- One of two fingers on a small air gripper in a clean room; it presses on a part that hangs beside the gripper.
- Datum: midway between the jaw's two M3 threads, which are at x = ±7, z = 0. The jaw's outer face is y = 0, and the opposite finger lies toward +y.
- The jaw supports the finger from z = 4.5 down to −9.5.
- Contact is wanted at x = −31.5, z = −41. The gripping edge is 14 mm high, upright, and 7 mm in from the jaw's face. A soft pad is pushed over it.
- Down to z = −4 everything must fit a recess from x = −16 to 16, which leaves 5.5 mm outside the jaw's face, screw heads included.
- Rated force: 58 N, toward the opposite finger.
- 300 a year.

The recess leaves little depth, and the contact point is far to one side. A flat blade with a bent claw reaches it in one piece. It is laser-cut from 2 mm stainless 304 and bent once, with no coating to chip in a clean room.

The blade is 29 mm wide at the jaw, inside the 32 mm recess, and has two 3.4 mm holes. Lower down it extends sideways to the claw, which turns in by 7 mm and is 14 mm high.

A 4 mm slot parts the claw's upright from the blade and leaves 11 mm of sheet beneath. The force bends it there: 58 N × 16.5 mm / (11 × 2² / 6) = 130 MPa, below the roughly 205 MPa at which 304 yields. In 1.5 mm sheet it would be about 230 MPa, and the finger would stay bent. The slot's inner corners are rounded to 1.5 mm.

The weakest place is at the screws. The part pushes back and pulls the blade off the jaw's face, so the blade bends across its two holes: 58 N × 41 mm / (22.2 × 2² / 6) = 161 MPa. The force also acts 32.5 mm to the side of the blade's middle, and twists it: 58 N × 32.5 mm / (22.2 × 2² / 3) = 64 MPa of shear. If the whole twist reaches the holes, the two make √(161² + 3 × 64²) = 195 MPa. That is still below 205 MPa, but with only 5% in hand.

The model, in FreeCAD:

```python
"""Finger left. The axes point as in the brief, but its datum lies at x = -1.5, y = 0, z = -43 here."""

import FreeCAD as App
import Part
from FreeCAD import Vector

GRIPPER_X = -1.5
GRIPPER_TOP = -37.5
FINGER_T = 2
CLEAR = {3: 3.4, 4: 4.5, 5: 5.5, 6: 6.6, 8: 9, 10: 11}

FINGER_BOLTS = [(GRIPPER_X + side * 7, GRIPPER_TOP - 5.5) for side in (1, -1)]
FRONT = Vector(0, 1, 0)

CLAW_X, CLAW_L, CLAW_Z = -32, 7, (-91, -77)


def prism(points, direction):
    """Extrudes a closed outline."""
    return Part.Face(Part.makePolygon(points + points[:1])).extrude(direction)


def round_edges(shape, radius, middles):
    """Fillets the edges that have their middles at the given points."""
    edges = [e for e in shape.Edges if any(e.CenterOfMass.distanceToPoint(m) < 1e-3 for m in middles)]
    return shape.makeFillet(radius, edges)


def make_finger_left():
    top, heel = GRIPPER_TOP - 1, CLAW_Z[0]
    blade = [(-15, top), (-15, -80), (-19, -80), (-19, -64), (-29, -72), (-29, heel), (-10, heel), (14, -68), (14, top)]
    finger = prism([Vector(x, 0, z) for x, z in blade], FRONT * -FINGER_T)
    finger = round_edges(finger, 1.5, [Vector(x, -FINGER_T / 2, -80) for x in (-15, -19)])

    # the claw
    outer_x = CLAW_X - FINGER_T
    section = [(-28, 0), (CLAW_X, 0), (CLAW_X, CLAW_L), (outer_x, CLAW_L), (outer_x, -FINGER_T), (-28, -FINGER_T)]
    claw = prism([Vector(x, y, CLAW_Z[0]) for x, y in section], Vector(0, 0, CLAW_Z[1] - CLAW_Z[0]))
    middle = sum(CLAW_Z) / 2
    claw = round_edges(claw, FINGER_T, [Vector(CLAW_X, 0, middle)])
    claw = round_edges(claw, 2 * FINGER_T, [Vector(outer_x, -FINGER_T, middle)])
    finger = finger.fuse(claw).removeSplitter()

    for x, z in FINGER_BOLTS:
        finger = finger.cut(Part.makeCylinder(CLEAR[3] / 2, FINGER_T + 2, Vector(x, -FINGER_T - 1, z), FRONT))
    return finger


result = make_finger_left()
Part.show(result)
```
